- Cushion under a patient's foot in a rigid plastic foot shell, for daily sessions of pedalling with bare or socked feet.
- Shell floor inside: 273 mm long, 106 mm wide. Ends are rounded, about 48 mm radius at the heel and 40 mm at the toe.
- Floor and walls meet in a 5 mm radius.
- An opening round the heel starts 5 mm above the floor; the cushion must not stand above its edge.
- Four countersunk screw heads lie flush in the floor and must not be felt.
- The same piece serves left and right feet.
- Load: 120 N lasting, 400 N in short peaks.
- 240 a year.

A flat sheet of foam does this job, cut to outline by laser and glued in. A moulded insole would need a tool and, for a better fit, two hands.

The outline stays 5 mm inside the shell's walls, so the foam lies wholly on the flat floor and its rim doesn't ride up the radius. That makes it 263 mm long and 96 mm wide, with end radii of 43 mm at the heel and 35 mm at the toe. It is symmetrical about its length, so one shape fits both feet.

Thickness is 4 mm: enough to cover the screw heads, and 1 mm below the edge of the heel opening, so a heel sliding in doesn't catch it. Spread over the whole liner, 400 N would be only about 17 kPa, but a push through the heel or the ball of the foot alone, on some 40 cm², makes about 100 kPa. A soft foam would be squashed flat there, so the sheet is firm closed-cell EVA of about 30 Shore A, as used for shoe insoles, which bear more than that in walking; it also takes up no sweat and can be wiped. It has no holes; a liner must be peeled off to reach the screws.

CAD program (CadQuery, mm):

```python
"""Sole liner."""

from math import radians, tan
import cadquery as cq

SOLE = -50
FOOT = (-160, 120)
FOOT_HALF = 57
FOOT_WALL = 4
LINER_T = 4
HEEL_HIGH, HEEL_FLARE, FOOT_FLOOR = 104, 22, SOLE + FOOT_WALL
FOOT_DRAFT = 3
FOOT_EDGE = 9

half = FOOT_HALF + (FOOT_FLOOR - SOLE) * tan(radians(FOOT_DRAFT)) - FOOT_EDGE
rear = FOOT[0] + FOOT_EDGE - HEEL_FLARE * (FOOT_FLOOR - SOLE) / HEEL_HIGH
front = FOOT[1] + half - FOOT_HALF

result = (
    cq.Workplane("XY", origin=(rear, 0, 0))
    .box(front - rear, 2 * half, LINER_T, centered=(False, True, False))
    .edges("|Z and <X")
    .fillet(half - 5)
    .edges("|Z and >X")
    .fillet(half - 13)
)
```
